Two corners of a driverless vehicle have pull-off covers, and behind one of them is the charging socket. This part stands upright on the frame plate behind each cover. Dimensions are from its centre line and the plate's top face.

- Frame plate: 4 mm steel, free to be cut.
- Cover: two pegs, 5 mm thick and 8 mm long with tapered ends, at ±24 mm and 26.5 mm up, locate it. Two 10 mm magnets in the cover, at ±24 mm and 16 mm up, must hold it against this part.
- Charging socket, at one corner only: 22 mm barrel, 11 mm long, 27 mm bezel in front and a 4 mm thick nut behind, centred 33 mm up. The plug is pushed in and pulled out daily by hand.
- Another plate begins 65 mm up.
- 240 a year; one part for both corners is welcome.

The magnets decide the material: the face behind them has to be steel. A flat piece of 3 mm S235, laser cut, gives them that and is stiff enough for a plug worked by hand. The socket's barrel has room for the sheet and its nut.

The piece is 66 mm wide and 51 mm high, with its top corners rounded to 10 mm. It stands on the plate by two tenons at ±18 mm, 3.5 mm deep, which set its position and angle before it is welded. It has no bend that could shift the holes.

The socket hole is 22.4 mm. The peg holes are 6 mm for 5 mm pegs, so a painted cover still slides on, and the tapered ends find them blind. Between each peg hole and its magnet 2.5 mm of steel remains, so the magnets meet an unbroken face. Both corners get the same part; at one of them the socket hole stays empty behind the cover.

The part in FreeCAD (millimetres):

```python
"""Socket bracket. Takes the pegs and magnets of a corner cover, and at the rear the charging socket."""

import FreeCAD as App
import Part
from FreeCAD import Vector

DEVICE_HOLE = 22.4  # IEC 60947-5-1, D22
MAGNET_U = 24
PEG_Z = 196.5
PEG_HOLE = 6
CASTER_H = 160
PAD_T = 6
PLATE_T = 4
SHEET = 3
PLATE_Z = CASTER_H + PAD_T
FLOOR_Z = PLATE_Z + PLATE_T
TENON = 20
TENON_H = 3.5
SOCKET_TENON = 18
CHARGE_Z = 203
CHARGE_HALF = 33
SIDES = (-1, 1)


def circles(places, d):
    return [Part.makeCylinder(d / 2, SHEET, Vector(x, 0, z), Vector(0, 1, 0)) for x, z in places]


def tenons(places):
    """Tenons that stand on an edge of a sheet."""
    return [Part.makeBox(TENON, SHEET, TENON_H, Vector(x - TENON / 2, 0, z)) for x, z in places]


PEGS = [(s * MAGNET_U, PEG_Z) for s in SIDES]

top = CHARGE_Z + 18 - FLOOR_Z
bracket = Part.makeBox(2 * CHARGE_HALF, SHEET, top, Vector(-CHARGE_HALF, 0, 0))
corners = [e for e in bracket.Edges
           if abs(e.CenterOfMass.x) > CHARGE_HALF - 0.01 and e.CenterOfMass.z > top - 0.01]
bracket = bracket.makeFillet(10, corners)
bracket = bracket.fuse(tenons([(s * SOCKET_TENON, -TENON_H) for s in SIDES])).removeSplitter()
bracket = bracket.cut(circles([(0, CHARGE_Z - FLOOR_Z)], DEVICE_HOLE))
bracket = bracket.cut(circles([(u, z - FLOOR_Z) for u, z in PEGS], PEG_HOLE))

result = bracket
Part.show(result)
```
